The emergency stop flap of a machine switch is struck shut by the palm and must stay shut until freed by hand. This part is its sliding latch.

Heights count from the floor of the flap's channel, lengths from midway between two guide pegs towards the catch.

- Channel: 10.4 mm wide, 1.8 mm deep at the pegs and about 1 mm or less outside the stem, covered at 5.0 mm height. Pegs: 3.4 mm square, at -5 and +5 mm.
- A hollow stem round the pegs is 26.8 mm across inside and 30 mm outside, open for the slide.
- Catch: a plate 26 mm wide, from 29.5 to 31.3 mm. With the flap shut, its notch ends at 8.3 mm height, 5.6 mm wide.
- Spring: 3.5 mm across, 9 mm long when latched, seated on the +5 peg. It gives 1.3 N there, plus 0.53 N per mm.
- The closing flap must push the latch back by itself.
- A thumb frees it from either side of the catch, under a cap at 10.8 mm height.
- The flap pulls on it with 2.2 N.
- Rain, sawdust, no grease; 50,000 a year.

The latch has to give way to a blow, spring back and then hold, running dry among sawdust. I mould it in acetal, which slides well on other plastics without grease.

The tongue is 4 mm wide and reaches 32.5 mm, right through the catch. Its ramp rises 6.6 mm over 3.7 mm of length, so pushing the latch back takes only about 3.3 x 3.7 / 6.6 = 1.9 N at the catch, before friction. The tongue's top lies 1.1 mm below the end of the notch, so it can shoot in before the flap has fully landed.

A 7.1 mm slot on the first peg allows 3.7 mm of travel. That brings the tip back to 28.8 mm, 0.7 mm clear of the catch. A second window, 12.6 mm long, holds the other peg and the spring in line, so the spring needs no separate seat.

The grip bar is 45 mm long and stands out more than 9 mm on each side of the catch, where a thumb can reach it.

The model, in FreeCAD:

```python
"""Latch slide. The floor of the flap's channel lies at z = 24.7 (FLAP_EDGE); x = 0 is midway between the pegs."""

import math

import FreeCAD as App
import Part
from FreeCAD import Vector

DRAFT = 0.6
PLAY = 0.2
BUSH_TOP = 13
STOP_STROKE = 5.3
BUTTON_SEAT = BUSH_TOP + STOP_STROKE
NOTCH_TOP = 33
FLAP_EDGE = 24.7
PEG_X = 5
PEG_D = 3
SLIDE_W, SLIDE_TOP, SLIDE_NOSE, TONGUE_TIP, LATCH_TRAVEL, LATCH_PLAY = 10, 29.5, 24, 32.5, 3.7, 1.1
GRIP_W, GRIP_T, GRIP_UNDER, GRIP_TOP = 45, 3, 26.3, 35
POST = PEG_D + 0.4  # the pegs are square where they guide the slide
BASE_FLOOR = 28
CARRIER_BACK = 15
BRIDGE_Z = 21
SPRINGS = {"bridge": (0.4, 4, 7, 11, BRIDGE_Z - CARRIER_BACK),  # wire, outside, active coils, free length, fitted length
           "return": (0.35, 3, 16, 15.5, BASE_FLOOR - CARRIER_BACK),
           "button": (0.7, 11.2, 7, 24.5, BUTTON_SEAT),
           "latch": (0.35, 3.5, 9, 11.5, 9),
           "lock": (0.4, 3.5, 5, 7, 5.5)}


def outline(w, h, r, x, z):
    """A rectangle around (x, 0) at height z, with its corners rounded if r is not 0."""
    a, b = w / 2 - r, h / 2 - r
    corners = [Vector(x + a, b, z), Vector(x - a, b, z), Vector(x - a, -b, z), Vector(x + a, -b, z)]
    if not r:
        return Part.makePolygon(corners + corners[:1])
    ways = [Vector(r, 0, 0), Vector(0, r, 0), Vector(-r, 0, 0), Vector(0, -r, 0)]
    edges = []
    for i in range(4):
        j = (i + 1) % 4
        edges.append(Part.makeCircle(r, corners[i], Vector(0, 0, 1), 90 * i, 90 * (i + 1)))
        edges.append(Part.makeLine(corners[i] + ways[j], corners[j] + ways[j]))
    return Part.Wire(edges)


def block(w, h, r, z0, z1, x, taper=DRAFT):
    """A rounded rectangle at z0, narrowing by the draft toward z1."""
    inset = abs(z1 - z0) * math.tan(math.radians(taper))
    start = outline(w, h, r, x, z0)
    end = outline(w - 2 * inset, h - 2 * inset, r - inset if r else 0, x, z1)
    return Part.makeLoft([start, end], True, True)


tail, nose = -PEG_X - POST / 2, SLIDE_NOSE
slot, window = POST + LATCH_TRAVEL, POST + SPRINGS["latch"][4] + PLAY

slide = block(nose - tail + 1.6, SLIDE_W, 1, FLAP_EDGE, SLIDE_TOP, (nose + tail - 1.6) / 2)
slide = slide.fuse(block(GRIP_T, GRIP_W, 1, GRIP_UNDER, GRIP_TOP, nose - GRIP_T / 2))  # a thumb reaches it on either side of the catch
slide = slide.cut(block(2.4, SLIDE_W - 4.4, 0.5, FLAP_EDGE, SLIDE_TOP - 2, nose - GRIP_T - 1.4))

# tongue with its ramp
top = NOTCH_TOP - LATCH_PLAY
points = [(nose - 1, FLAP_EDGE), (TONGUE_TIP - LATCH_TRAVEL, FLAP_EDGE), (TONGUE_TIP, top - 0.6), (TONGUE_TIP, top), (nose - 1, top)]
profile = Part.makePolygon([Vector(x, -2, z) for x, z in points + points[:1]])
slide = slide.fuse(Part.Face(profile).extrude(Vector(0, 4, 0))).removeSplitter()

slide = slide.cut(block(slot, POST + 0.5, 0, SLIDE_TOP, FLAP_EDGE, tail + slot / 2))
slide = slide.cut(block(window, POST + 0.5, 0, SLIDE_TOP, FLAP_EDGE, PEG_X - POST / 2 - PLAY + window / 2))

result = slide.removeSplitter()
Part.show(result)
```
